Two of a robot's wrist axes are driven by toothed belts, and this is the pulley on the motor. The belt is 20 mm wide with 8 mm HTD pitch, and runs 1:1 to a pulley of 32 teeth. That pulley has a rim on its side away from the motor only, so ours must guide the belt on the motor side, and the belt must slip on over its free end.

From the shoulder on the motor's shaft, the shaft is 19 mm across and 29 long, with a 6 mm key and an M6 thread in its end. Motor and pulley go in together through a 95 mm hole. Peak torque is 11 N m, reversing, at up to 4,290 rpm. The room is dry. 2,000 a year.

A 1:1 drive means 32 grooves here too, 80.1 mm over the tips. I turn the pulley from C45 and mill the ISO 13050 H8M grooves. At peak the belt pulls 11 / 0.0407 = 270 N, an easy load for this steel without hardening.

The toothed part is 24 mm wide, so the 20 mm belt has 2 mm on either side. Behind it stands one rim, 88 mm across and 6 thick. It rises 4 mm above the teeth, holds the belt on the motor side, and still passes the 95 mm hole. The front stays open for the belt.

Together that makes 30 mm, 1 more than the shaft, so a washer on the M6 screw clamps the pulley against the shoulder. The 19 mm bore has a broached keyway over its whole length.

The part in CadQuery (millimetres):

```python
"""Motor pulley."""

import math
import cadquery as cq


def polar(radius, angle, centre=(0, 0)):
    return (centre[0] + radius * math.cos(math.radians(angle)), centre[1] + radius * math.sin(math.radians(angle)))


MOTOR_SHAFT = 19
PULLEY_TEETH = 32
PULLEY_D = 80.1
PULLEY_W = 24
GROOVE_R, GROOVE_DEPTH, GROOVE_FLANK, GROOVE_TIP = 2.63, 3.6, 7, 1  # ISO 13050 H8M
RIM_D = 88
PULLEY_BACK = 6
MOTOR_PULLEY_LENGTH = PULLEY_BACK + PULLEY_W
EDGE = 0.5
WRIST_KEYWAY = (6, 12.3)


def groove_side():
    """One side of the pulley groove on +x: the root, the two ends of the flank, and the middle and end of the tip's round."""
    centre = cq.Vector(PULLEY_D / 2 - GROOVE_DEPTH + GROOVE_R, 0)
    along, across = cq.Vector(*polar(1, GROOVE_FLANK)), cq.Vector(*polar(1, GROOVE_FLANK + 90))
    start = centre + across * (GROOVE_R + GROOVE_TIP)
    flank = along * (math.sqrt((PULLEY_D / 2 - GROOVE_TIP) ** 2 - start.dot(across) ** 2) - start.dot(along))
    foot = centre + across * GROOVE_R
    tip_centre = start + flank
    tip_angle = math.degrees(math.atan2(tip_centre.y, tip_centre.x))
    middle = polar(GROOVE_TIP, (GROOVE_FLANK - 90 + tip_angle) / 2, (tip_centre.x, tip_centre.y))
    top = foot + flank
    return (centre.x - GROOVE_R, 0), (foot.x, foot.y), (top.x, top.y), middle, polar(PULLEY_D / 2, tip_angle)


# Turned body, its outside corners chamfered
body = (
    cq.Workplane("XY")
    .circle(RIM_D / 2)
    .extrude(PULLEY_BACK)
    .edges("%CIRCLE")
    .chamfer(EDGE)
    .faces(">Z")
    .workplane()
    .circle(PULLEY_D / 2)
    .extrude(PULLEY_W)
    .faces(">Z")
    .edges()
    .chamfer(EDGE)
    .faces(">Z")
    .workplane()
    .hole(MOTOR_SHAFT)
    .edges(cq.selectors.RadiusNthSelector(0))
    .chamfer(EDGE)
)

# Keyway
key_width, key_top = WRIST_KEYWAY
body = body.cut(
    cq.Workplane("XY").box(key_top, key_width, MOTOR_PULLEY_LENGTH, centered=(False, True, False))
)

# Belt grooves
root, foot, top, middle, tip = groove_side()
gap = (
    cq.Workplane("XY", origin=(0, 0, PULLEY_BACK))
    .moveTo(foot[0], -foot[1])
    .threePointArc(root, foot)
    .lineTo(*top)
    .threePointArc(middle, tip)
    .lineTo(tip[0] + 1, tip[1])
    .lineTo(tip[0] + 1, -tip[1])
    .lineTo(tip[0], -tip[1])
    .threePointArc((middle[0], -middle[1]), (top[0], -top[1]))
    .close()
    .extrude(PULLEY_W)
    .val()
)
gaps = (
    cq.Workplane("XY")
    .polarArray(0, 0, 360, PULLEY_TEETH)
    .eachpoint(lambda loc: gap.moved(loc))
)

result = body.cut(gaps)
```
